A small servo motor turns a robot's tool through two belts in series, over a countershaft. This part holds the motor, shaft down, on four posts. x points from the motor's axis to the countershaft.

- Motor: 40 mm square, spigot Ø30 x 3, four M4 screws on Ø46 at 45°, put in from the motor's side.
- Posts: Ø9 tops with M4 threads at (−5.7, ±41) and (13.3, ±41) mm.
- The countershaft moves by ±2 mm along x when its own belt is tensioned. The motor must follow, and still have ±1 mm for the first belt.
- The countershaft's plate lies at the same height; its edge is at x = 29.9 mm in the middle position.
- Walls 52 mm to either side, with a boss on each that comes in to 49.9 mm at x = 15.
- Peak belt pull 87 N.
- Number per year: 3,000.

The travel decides this plate. The motor must follow the countershaft by 2 mm and take up its own belt by 1 mm, so the slots allow 3 mm each way.

The edge toward the countershaft stands at x = 23 mm. If both plates slide toward each other to their ends, 29.9 − 23 − 3 − 2 = 1.9 mm remain between them.

The posts are not centred on the motor, so the arms that reach them are offset too, from x = −15 to 23 mm. That holds both slots on each side with metal round them. They end at 47.5 mm, clear of walls and bosses.

I cut the plate by laser from 4 mm S235, tap it M4 for the motor's screws and zinc plate it. The spigot drops into a Ø30.3 hole and is shorter than the plate is thick.

The part in FreeCAD (millimetres):

```python
"""J4 motor plate."""

import math
import FreeCAD as App
import Part
from FreeCAD import Vector

ARM2 = 275
CLEAR = {3: 3.4, 4: 4.5, 5: 5.5, 6: 6.6}
PLATE = 4
FRAME40 = dict(side=40, corner=54, flange=6, circle=46, spigot=30, shaft=8, out=25, key=3, key_depth=1.8, keyway=5.4)  # 40 mm servo frame, whose makers key its 8 shaft 3 wide
ROLL_BELT1 = dict(pitch=3, teeth=94, small=20, large=80, width=9, z=266)  # 87 N at peak torque, of about 180 allowed
ROLL_BELT2 = dict(pitch=5, teeth=70, small=16, large=48, width=15, z=252)  # 262 N, of about 420


def polar(r, degrees, x=0):
    return x + r * math.cos(math.radians(degrees)), r * math.sin(math.radians(degrees))


def circle_of(d, count, start=0, x=0):
    return [polar(d / 2, start + 360 * k / count, x) for k in range(count)]


def both_sides(points):
    return [(x, side * y) for x, y in points for side in (1, -1)]


def pitch_r(teeth, pitch):
    return teeth * pitch / (2 * math.pi)


def centres(belt):
    """The distance between the pulleys at which the belt is taut."""
    r1, r2, c = pitch_r(belt["small"], belt["pitch"]), pitch_r(belt["large"], belt["pitch"]), belt["teeth"] * belt["pitch"] / 3
    for _ in range(30):
        a = math.asin((r2 - r1) / c)
        c = (belt["teeth"] * belt["pitch"] - r1 * (math.pi - 2 * a) - r2 * (math.pi + 2 * a)) / (2 * math.cos(a))
    return round(c, 2)


COUNTER_X = ARM2 - centres(ROLL_BELT2)
ROLL_X = COUNTER_X - centres(ROLL_BELT1)
MOTOR40_SCREWS = circle_of(FRAME40["circle"], 4, 45)
ROLL_POSTS = both_sides([(119, 41), (138, 41)])


def rounded(points, r, thick):
    """A plate that is alike on both sides of x, from the corners of one side."""
    corners = [Vector(x, -y, 0) for x, y in points] + [Vector(x, y, 0) for x, y in points[::-1]]
    outline = Part.makePolygon(corners + corners[:1])
    plate = Part.Face(outline).extrude(Vector(0, 0, thick))
    upright = [e for e in plate.Edges if e.BoundBox.ZLength > thick / 2]
    return plate.makeFillet(r, upright)


def slots(points, travel, thick):
    r, a = CLEAR[4] / 2, travel / 2
    cutters = []
    for x, y in points:
        p1, p2 = Vector(x - a, y - r, 0), Vector(x + a, y - r, 0)
        p3, p4 = Vector(x + a, y + r, 0), Vector(x - a, y + r, 0)
        outline = Part.Wire([
            Part.LineSegment(p1, p2).toShape(),
            Part.Arc(p2, Vector(x + a + r, y, 0), p3).toShape(),
            Part.LineSegment(p3, p4).toShape(),
            Part.Arc(p4, Vector(x - a - r, y, 0), p1).toShape(),
        ])
        cutters.append(Part.Face(outline).extrude(Vector(0, 0, thick)))
    return cutters


def holes(points, d, thick):
    return [Part.makeCylinder(d / 2, thick, Vector(x, y, 0)) for x, y in points]


def shifted(points, x, y=0):
    return [(u + x, v + y) for u, v in points]


thick = PLATE
taps = [(4, MOTOR40_SCREWS)]

piece = rounded([(-23, 23), (-15, 31), (-15, 47.5), (23, 47.5)], 3, thick)
cutters = holes([(0, 0)], FRAME40["spigot"] + 0.3, thick)
cutters += slots(shifted(ROLL_POSTS, -ROLL_X), 6, thick)  # longer, since the motor also follows the countershaft
for d, points in taps:
    cutters += holes(points, d, thick)

result = piece.cut(cutters)
Part.show(result)
```
